Between a servo motor's housing and its rear cover, both 60 mm square with a 10 mm flute at each corner for the mounting bolts, and both bored 56 mm, this piece carries the rear bearing, a brake and an encoder, sealed to IP65 with 53 x 1.5 mm O-rings. From the housing's end face (z = 0 rearward, x right and y up seen from the rear), the 28 x 8 mm bearing lies at z = -4 to 4 with a spring washer behind it to 5.4 that pushes 100 N; the brake hangs at z = -5, centred by a 32 mm recess 1.7 mm deep, on M2.5 screws on a 45 mm circle at 30, 150 and 270°, and reacts 1.3 N m. The encoder, 51.3 mm wide, sits at z = 7.5 on M2.5 screws on a 42 mm circle at 90, 205 and 330°; M3 cover screws pass at (-26.5, 16) and every 90°, with M2.5 housing threads at the mirrored points. The bearing takes 66 N across, and the yearly need is 10,000.

One piece has to centre four others on one axis, so I cast it in A380 and turn all the seats from two sides. A 5.5 mm band shows outside. A spigot on each side of it carries an O-ring in a groove.

The bearing's hub stands on a 3 mm web at the brake's side. A lip behind the bearing backs the spring washer, with a 22 mm opening for the shaft's tail. Three ribs rise from the web to z = 7.5 and give the encoder's M2.5 threads their depth without a solid block of metal.

The shield has its own four M2.5 screws into the housing, so the motor stays closed when the cover is off. Their heads are sunk 2.8 mm and clear the cover. The thinnest places are about 0.8 mm, outside these sunk heads, and 1 mm, between the rear O-ring groove and the encoder's seat; they carry little load.

The part in CadQuery (millimetres):

```python
"""Rear shield."""

import math
import cadquery as cq

FRAME = 60
HOUSING_END_AT = 101
REAR_SHIELD_T = 5.5
FLUTE_WALL, FLUTE_R, FLUTE_EDGE_R = 20, 5, 2
TIE_X, TIE_Y = -26.5, 16  # one of four frame screws, set as a pinwheel
LEAD_IN = 0.5
CAST_STOCK, CAST_FILLET = 0.5, 0.8
OUTER_DRAFT, CORE_DRAFT = 1.5, 3
ROOT_FILLET = 0.5
PITCH = {2: 0.4, 2.5: 0.45, 3: 0.5, 4: 0.7}
CLEARANCE = {2: 2.4, 2.5: 2.9, 3: 3.4}
STATOR_BORE_D = 56
SPIGOT_L, SPIGOT_PLAY = 5, 0.04
O_GROOVE_W, O_GROOVE_DEPTH = 2, 1.2
REAR_BEARING_OD = 28
REAR_BEARING_W = 8
REAR_BEARING_AT = 97
WAVE_H = 1.4
WAVE_AT = REAR_BEARING_AT + REAR_BEARING_W
BRAKE_PILOT_D, BRAKE_PILOT_H = 32, 1.5
BRAKE_SCREW_CIRCLE_D = 45
BRAKE_SCREW_ANGLE = 30
REAR_WEB_T, REAR_WELL_D, REAR_HUB_D, REAR_RIB_W = 3, 50, 34, 5
TAIL_BORE_D, CARRIER_SEAT_D, CARRIER_SEAT_AT = 22, 51.5, 108.5
CARRIER_SCREW_CIRCLE_D, CARRIER_SCREW_ANGLES = 42, (90, 205, 330)  # uneven, so that the carrier fits one way
HEAD_SEAT_D, HEAD_SEAT_DEPTH = 5, 2.8


def slope(degrees):
    return math.tan(math.radians(degrees))


def turned(x, y, degrees):
    c, s = math.cos(math.radians(degrees)), math.sin(math.radians(degrees))
    return x * c - y * s, x * s + y * c


def circle_points(d, count, start=0):
    return [turned(d / 2, 0, start + 360 * k / count) for k in range(count)]


TIE_SCREWS = [turned(TIE_X, TIE_Y, 90 * k) for k in range(4)]
SHIELD_SCREWS = [(-x, y) for x, y in TIE_SCREWS]  # the rear shield's own
BRAKE_SCREWS = circle_points(BRAKE_SCREW_CIRCLE_D, 3, BRAKE_SCREW_ANGLE)
CARRIER_SCREWS = [turned(CARRIER_SCREW_CIRCLE_D / 2, 0, angle) for angle in CARRIER_SCREW_ANGLES]
REAR_TAP_L = 7
DRILL_EXTRA = 2


def revolved(points):
    """A solid turned about z, from (radius, z) points."""
    return cq.Workplane("XZ").polyline(points).close().revolve(360, (0, 0, 0), (0, 1, 0))


def inside_corners(part):
    """The edges at which two faces meet in a sharp hollow."""
    solid = part.solids().val()
    edges, normals = {}, {}
    for face in solid.Faces():
        for edge in face.Edges():
            key = edge.hashCode()
            edges[key] = edge
            normals.setdefault(key, []).append(face.normalAt(edge.positionAt(0.5)))
    return [edges[key] for key, pair in normals.items()
            if pair[0].dot(pair[-1]) < 0.95
            and solid.isInside(edges[key].positionAt(0.5) + (pair[0] - pair[-1]).normalized() * 0.05)]


def tapped_hole(thread, thread_l, drill_l):
    """Cutter for a blind tapped hole that enters at z = 0 toward -z, with its tap drill's point."""
    r, core = thread / 2, (thread - PITCH[thread]) / 2
    return revolved([(0, 0), (r, 0), (r, -thread_l), (core, -thread_l), (core, -drill_l),
                     (0, -drill_l - core * slope(20))])


def fluted_outline():
    """The square body with a flute at each corner, which leaves room for the mounting bolts."""
    inner = FLUTE_WALL + 1
    return (
        cq.Sketch()
        .rect(FRAME, 2 * FLUTE_WALL)
        .rect(2 * FLUTE_WALL, FRAME)
        .clean()
        .reset()
        .vertices(cq.selectors.BoxSelector((-inner, -inner, -1), (inner, inner, 1)))
        .fillet(FLUTE_R)
        .reset()
        .vertices("<X or >X or <Y or >Y")
        .fillet(FLUTE_EDGE_R)
        .reset()
    )


def spigot_points(bore, root, way):
    """The outside of a spigot from its root at z = root to its tip, with the O-ring groove and a lead-in."""
    r, floor, land = (bore - SPIGOT_PLAY) / 2, bore / 2 - O_GROOVE_DEPTH, (SPIGOT_L - O_GROOVE_W) / 2
    steps = [(r, 0), (r, land), (floor, land), (floor, land + O_GROOVE_W), (r, land + O_GROOVE_W),
             (r, SPIGOT_L - LEAD_IN), (r - LEAD_IN, SPIGOT_L)]
    return [(radius, root + way * along) for radius, along in steps]


def rear_shield_casting():
    k, stock = slope(2), CAST_STOCK
    front, back, web = -SPIGOT_L - stock, REAR_SHIELD_T + SPIGOT_L + stock, REAR_WEB_T - SPIGOT_L
    tip, top = front - BRAKE_PILOT_H, CARRIER_SEAT_AT - HOUSING_END_AT + stock
    floor = WAVE_AT + WAVE_H - HOUSING_END_AT - stock
    seat, pilot, spigot = REAR_BEARING_OD / 2 - stock, BRAKE_PILOT_D / 2 + stock, STATOR_BORE_D / 2 + stock
    well, hub, lip = REAR_WELL_D / 2, REAR_HUB_D / 2, TAIL_BORE_D / 2 - stock
    points = [(seat, tip), (pilot, tip), (pilot + k * BRAKE_PILOT_H, front), (spigot, front), (spigot + k * SPIGOT_L, -stock),
              (spigot + k * SPIGOT_L, REAR_SHIELD_T + stock), (spigot, back), (well + k * (back - web), back), (well, web),
              (hub + k * (top - web), web), (hub, top), (lip, top), (lip - k * (top - floor), floor), (seat - k * (floor - tip), floor)]
    core = (
        revolved(points)
        .edges("%CIRCLE")
        .filter(lambda e: abs(e.Center().z - web) < 0.01 or (abs(e.Center().z - floor) < 0.01 and e.radius() > lip))
        .fillet(CAST_FILLET)
    )
    casting = (
        cq.Workplane("XY", origin=(0, 0, -stock))
        .placeSketch(fluted_outline())
        .extrude(REAR_SHIELD_T + 2 * stock, taper=OUTER_DRAFT)
        .cut(cq.Workplane("XY").circle(spigot - 1).extrude(2 * REAR_SHIELD_T, both=True))
        .union(core)
    )
    rib = (
        cq.Workplane("XY", origin=((hub + well) / 2, 0, web - 1))
        .rect(well - hub + 4, REAR_RIB_W + 1)
        .extrude(top - web + 1, taper=CORE_DRAFT)
    )
    for angle in CARRIER_SCREW_ANGLES:  # ribs that take the carrier's screws
        casting = casting.union(rib.rotate((0, 0, 0), (0, 0, 1), angle))
    return casting.newObject(inside_corners(casting)).fillet(ROOT_FILLET)


def rear_shield_profiles():
    """The turned profiles of the brake side and of the encoder side, each from the rim to the bore."""
    rim, seat, pilot = FRAME * 0.6 + 1, REAR_BEARING_OD / 2, (BRAKE_PILOT_D - SPIGOT_PLAY) / 2
    tip, floor, end = -SPIGOT_L - BRAKE_PILOT_H, WAVE_AT + WAVE_H - HOUSING_END_AT, REAR_SHIELD_T + SPIGOT_L
    carrier, top = CARRIER_SEAT_D / 2, CARRIER_SEAT_AT - HOUSING_END_AT
    front = [(rim, 0), *spigot_points(STATOR_BORE_D, 0, -1), (pilot, -SPIGOT_L), (pilot, tip + 0.3), (pilot - 0.3, tip),
             (seat + LEAD_IN, tip), (seat, tip + LEAD_IN), (seat, floor), (TAIL_BORE_D / 2, floor)]
    back = [(rim, REAR_SHIELD_T), *spigot_points(STATOR_BORE_D, REAR_SHIELD_T, 1), (carrier + 0.3, end), (carrier, end - 0.3),
            (carrier, top), (TAIL_BORE_D / 2, top)]
    return front, back


front, back = rear_shield_profiles()
shield = (
    rear_shield_casting()
    .intersect(revolved(front + back[::-1]))
    .copyWorkplane(cq.Workplane("XY", origin=(0, 0, REAR_SHIELD_T)))
    .pushPoints(TIE_SCREWS)
    .hole(CLEARANCE[3])
    .copyWorkplane(cq.Workplane("XY", origin=(0, 0, REAR_SHIELD_T)))
    .pushPoints(SHIELD_SCREWS)
    .cboreHole(CLEARANCE[2.5], HEAD_SEAT_D, HEAD_SEAT_DEPTH)
    .copyWorkplane(cq.Workplane("XY", origin=(0, 0, REAR_WEB_T - SPIGOT_L + 2 * CAST_FILLET)))
    .pushPoints(BRAKE_SCREWS)
    .cboreHole(CLEARANCE[2.5], HEAD_SEAT_D, 2 * CAST_FILLET)
)
carrier_tap = tapped_hole(2.5, REAR_TAP_L, REAR_TAP_L + DRILL_EXTRA)
for x, y in CARRIER_SCREWS:
    shield = shield.cut(carrier_tap.translate((x, y, CARRIER_SEAT_AT - HOUSING_END_AT)))

result = shield
```
